The charging port of a splash-proof phone mount needs a closure that opens with a fingernail and cannot be lost. The port is in the back of a ball-shaped shell. Datum: port centre, seen from behind, with up as up.
- The shell lies between radii of 32.2 and 34.7 mm about the ball's centre, which is 11.4 mm below the port and 5 mm to the right.
- The port is about 13.1 x 7.1 mm with 1.3 mm corners.
- A 2.2 mm hole through the shell, 6.6 mm above the port, is free for keeping the closure captive.
- Opened, it must come 6 mm out and swing half a turn aside, clear of a charging plug.
- It keeps out splashes from any direction when shut.
- It goes in by hand at assembly and is opened daily.
- 50,000 a year.

One soft piece can be seal, hinge and leash together, so I press it in silicone, which bends daily without cracking.

The stopper is 12.9 x 6.9 mm and slips into the port. A bead round it measures 13.8 x 7.8 mm, so the port squeezes it by about 0.35 mm a side. That bead does the sealing. A lip 1.2 mm wide and 0.8 mm thick rests on the shell, curved to the same ball. Below it a 6 mm tab stands about 0.7 mm off the surface for a nail.

The tether is a 1.9 mm stem that slides and turns in the 2.2 mm hole. Its cone-shaped barb, 3.6 mm across, is drawn through once and then catches inside after 6 mm. The stem's root swells to 2.6 mm, which plugs the hole when the port is shut.

A bare barb can't be got through by hand. Its cone jams about 1.3 mm into the hole, which is some 3 mm long, so nothing shows inside to pull on, and the soft stem buckles if pushed. So the barb's tip carries a tail 1.8 mm thick and 15 mm long. It threads freely through the hole, and some 13 mm of it shows inside when the cone jams. There it is pulled until the barb is through, and then cut off at the cone's tip. The tail runs into the cone at its full thickness, because the tip alone, 1.2 mm across, would leave a neck of less than half the tail's section.

The model, in build123d, with the tail uncut:

```python
"""Port plug."""

import functools
import math
from build123d import *

DRAFT = 1
LOW = (Align.CENTER, Align.CENTER, Align.MIN)
WALL = 2
CROWN_R = 34.2
PANEL_RISE = 0.5
PORT_X, PORT_Z, PORT_W, PORT_H, PORT_CORNER = 5, 11.4, 13, 7, 1.2
PORT_BEAD, PORT_LIP, PORT_LIP_T = 0.4, 1.2, 0.8  # the bead is squeezed in the port
TAB_W, TAB_L, TAB_LIFT = 6, 2.4, 0.8  # a nail goes under it
TETHER_Z = 18
TETHER_D = 1.9
TETHER_ROOT = 2.6
STRAP_W = 4.4
BARB_D, BARB_L, BARB_Y, PLUG_TRAVEL = 3.6, 3, 18.9, 6
BARB_TAIL_D, BARB_TAIL_L = 1.8, 15  # draws the barb through from inside, and is then cut off


def slope(length, degrees=DRAFT):
    return length * math.tan(math.radians(degrees))


def post(diameter, end, root, draft=DRAFT, mode=Mode.ADD):
    """A boss or a cored hole along z, of that diameter at its end and wider by the draft at its root."""
    small, large, height = diameter / 2, diameter / 2 + slope(abs(end - root), draft), abs(end - root)
    with Locations((0, 0, min(end, root))):
        if draft:
            Cone(*((large, small) if root < end else (small, large)), height, align=LOW, mode=mode)
        else:
            Cylinder(small, height, align=LOW, mode=mode)


PLUG_CENTRE = (PORT_X, -PORT_Z, 0)


def port(more=0):
    """The outline of the charging port, or one that lies so far outside it."""
    face = Face.make_rect(PORT_W + 2 * more, PORT_H + 2 * more)
    return face.fillet_2d(PORT_CORNER + more, face.vertices())


def layer(face, inner, outer):
    """What an outline on the port plug cuts from the shell between two radii of the ball."""
    with BuildPart() as patch:
        extrude(Pos(0, 0, 22) * face, 16, dir=(0, 0, 1))
        with Locations(PLUG_CENTRE):
            Sphere(outer, mode=Mode.INTERSECT)
            Sphere(inner, mode=Mode.SUBTRACT)
    return patch.part


@functools.cache
def make_port_plug():
    """A soft stopper with a sealing bead and a nail tab. It slides out on its barbed tether and swings aside.
    Seen from behind, the port's centre is at x = y = 0; z runs out to the back from the depth of the ball's centre."""
    skin, inner, up = CROWN_R + PANEL_RISE, CROWN_R - WALL, TETHER_Z - PORT_Z
    with BuildSketch() as cover:
        add(port(PORT_LIP))
        with Locations((0, up / 2)):
            SlotCenterToCenter(up, STRAP_W, rotation=90)
    with BuildSketch() as tab:
        with Locations((0, -PORT_H / 2 - PORT_LIP)):
            RectangleRounded(TAB_W, 2 * TAB_L, 1.5)
    with BuildPart() as plug:
        add(layer(port(-0.05), inner + 0.2, skin + 0.3))
        add(layer(port(PORT_BEAD), inner + 0.8, inner + 1.6))
        add(layer(cover.face(), skin, skin + PORT_LIP_T))
        add(layer(tab.face(), skin + TAB_LIFT - 0.1, skin + TAB_LIFT + 0.9))
        add(layer(Pos(0, up) * Face(Wire.make_circle(TETHER_ROOT / 2)), inner + 0.8, skin + 0.3))  # squeezed in the tether's hole
        with Locations((0, up)):
            post(TETHER_D, BARB_Y, BARB_Y + PLUG_TRAVEL + 3.5, 0)
            post(BARB_D, BARB_Y - 0.6, BARB_Y, 0)
            with Locations((0, 0, BARB_Y - 0.6 - BARB_L)):
                Cone(0.6, BARB_D / 2, BARB_L, align=LOW)
            post(BARB_TAIL_D, BARB_Y - 0.6 - BARB_L - BARB_TAIL_L, BARB_Y - 2, 0)  # runs on into the cone, so that no thin neck tears
    return plug.part


result = make_port_plug()
```
